A wire's 1/2 in shackle, with a 16 mm pin and 20 mm between its ears, hooks onto this end of a turnbuckle and pulls it with 15.6 kN in line with its axis; it must not break below 70 kN. The other end of the part screws into a turning body through a left-hand 5/8-11 UNC thread, tapped 0.5 mm oversize: taking the body's middle as datum, the part's tip stops there when closed, the tapped thread ends at 182.6 mm and the body's end face is at 183.2 mm, and the part draws out by 152 mm from there. It hangs outdoors in sea air for ten years, and 20,000 are made a year.

The pin needs a loop that cannot open, so I forge loop and shank in one piece of C45, parted in the plane of the loop. The bar is 15.5 mm, nearly round, and fits between the shackle's ears. The opening is 25 mm wide and 46 mm long, and narrows to a point with a 4 mm radius, so that both sides run into the neck.

The two sides share the pull: 70 kN over about 387 mm² is 181 MPa. The crown also bends over the pin, so a pull test must confirm the breaking load.

The shank is 185 mm long, so its tip reaches the middle before the neck meets the body. Its thread has 146 mm² and sees 480 MPa at 70 kN. The left-hand thread is cut first; then the piece is quenched and tempered to bear about 800 MPa, and hot-dip galvanized.

The model, in FreeCAD:

```python
"""Eye, loop upwards. Z = 0 is where the shank meets the neck; when closed, the body's middle is at Z = -185."""

from math import atan2, cos, degrees, radians, sin, sqrt, tan
import FreeCAD as App
import Part
from FreeCAD import Vector

inch = 25.4
draft = 5
thread_d = 5 / 8 * inch
shank_len = 185
tip_chamfer = 1.5
shoulder_d = 28
collar_d, collar_len, collar_taper = 18, 6, 11  # the shank as forged
tip_stock, tip_cone, tip_r = 3, 15, 2  # the forged tip, which is faced off
centre_d = 4  # 60 degree centre in the tip
eye_w, eye_z, eye_flank_r, eye_point_r = 25, 63, 60, 4
bar_d, bar_edge_r = 15.5, 7.2
eye_neck_w, eye_neck_r = 17.5, 12


def turned(points):
    """A solid of revolution about Z, from (radius, z) points."""
    points = [Vector(r, 0, z) for r, z in points]
    profile = Part.Face(Part.makePolygon(points + points[:1]))
    return profile.revolve(Vector(0, 0, 0), Vector(0, 0, 1), 360)


def shank_forging():
    """A shank as forged, along -Z from its collar."""
    r, end = collar_d / 2, -shank_len - tip_stock
    shank = turned([(0, end), (r, end + r * tan(radians(tip_cone))), (r, collar_len),
                    (r - 2, collar_len + collar_taper), (0, collar_len + collar_taper)])
    circles = [e for e in shank.Edges if not e.Degenerated and isinstance(e.Curve, Part.Circle)]
    return shank.makeFillet(tip_r, [min(circles, key=lambda e: e.CenterOfMass.z)])


def shank_cuts():
    """What is machined off a shank: tip, centre, chamfer, thread diameter and 45 degree shoulder."""
    r, outside, end = thread_d / 2, shoulder_d / 2, -shank_len - 2 * tip_stock
    return turned([(0, end), (outside, end), (outside, outside - r), (r, 0), (r, tip_chamfer - shank_len),
                   (r - tip_chamfer, -shank_len), (centre_d / 2, -shank_len),
                   (0, centre_d / 2 / tan(radians(30)) - shank_len)])


def drafted_arc(x, z, r, start, end, growth):
    """The conical side over an arc about (x, z), whose radius grows from the parting plane to the flat."""
    direction = Vector(cos(radians(start)), 0, sin(radians(start)))
    centre = Vector(x, 0, z)
    line = Part.makeLine(centre + direction * r,
                         centre + direction * (r + growth) + Vector(0, -bar_d / 2, 0))
    return line.revolve(centre, Vector(0, -1, 0), end - start)


def drafted_solid(sides):
    """Closes a ring of sides at the parting plane and at the flat."""
    caps = []
    for y in (0, -bar_d / 2):
        edges = [e for side in sides for e in side.Edges if abs(e.CenterOfMass.y - y) < 1e-5]
        caps.append(Part.Face(Part.Wire(Part.sortEdges(edges)[0])))
    skin = Part.makeCompound(sides + caps)
    skin.sewShape()
    return Part.makeSolid(skin.Shells[0])


def eye_forging():
    # the flanks' centres lie at eye_z, this far to either side
    reach = eye_flank_r - eye_w / 2
    inset = bar_d / 2 * tan(radians(draft))

    # outline: a teardrop that runs into the neck
    outer_w = eye_w + 2 * bar_d
    flank_r = reach + outer_w / 2
    neck_x = eye_neck_w / 2
    dx = reach + neck_x + eye_neck_r
    dz = sqrt((flank_r + eye_neck_r) ** 2 - dx**2)
    neck_z = eye_z - dz
    angle = degrees(atan2(dz, dx))
    right = Part.makeLine(Vector(neck_x, 0, 0), Vector(neck_x - inset, -bar_d / 2, 0))
    left = Part.makeLine(Vector(-neck_x, 0, 0), Vector(inset - neck_x, -bar_d / 2, 0))
    foot = Part.makePolygon([
        Vector(-neck_x, 0, 0),
        Vector(neck_x, 0, 0),
        Vector(neck_x - inset, -bar_d / 2, 0),
        Vector(inset - neck_x, -bar_d / 2, 0),
        Vector(-neck_x, 0, 0),
    ])
    eye = drafted_solid([
        Part.Face(foot),
        right.extrude(Vector(0, 0, neck_z)),
        drafted_arc(neck_x + eye_neck_r, neck_z, eye_neck_r, 180 - angle, 180, inset),
        drafted_arc(-reach, eye_z, flank_r, -angle, 0, -inset),
        drafted_arc(0, eye_z, outer_w / 2, 0, 180, -inset),
        drafted_arc(reach, eye_z, flank_r, 180, 180 + angle, -inset),
        drafted_arc(-neck_x - eye_neck_r, neck_z, eye_neck_r, 0, angle, inset),
        left.extrude(Vector(0, 0, neck_z)),
    ])

    # opening: a teardrop with a rounded point, which widens away from the parting plane
    point_dz = sqrt((eye_flank_r - eye_point_r) ** 2 - reach**2)
    angle = degrees(atan2(point_dz, reach))
    opening = drafted_solid([
        drafted_arc(0, eye_z - point_dz, eye_point_r, 180 + angle, 360 - angle, inset),
        drafted_arc(-reach, eye_z, eye_flank_r, -angle, 0, inset),
        drafted_arc(0, eye_z, eye_w / 2, 0, 180, inset),
        drafted_arc(reach, eye_z, eye_flank_r, 180, 180 + angle, inset),
    ])

    # the edge across the foot of the neck stays sharp
    eye = eye.cut(opening)
    flat = min(eye.Faces, key=lambda f: f.CenterOfMass.y)
    eye = eye.makeFillet(bar_edge_r, [e for e in flat.Edges if e.CenterOfMass.z > 0.01])
    return eye.fuse(eye.mirror(Vector(0, 0, 0), Vector(0, 1, 0))).fuse(shank_forging())


result = eye_forging().cut(shank_cuts())
Part.show(result)
```
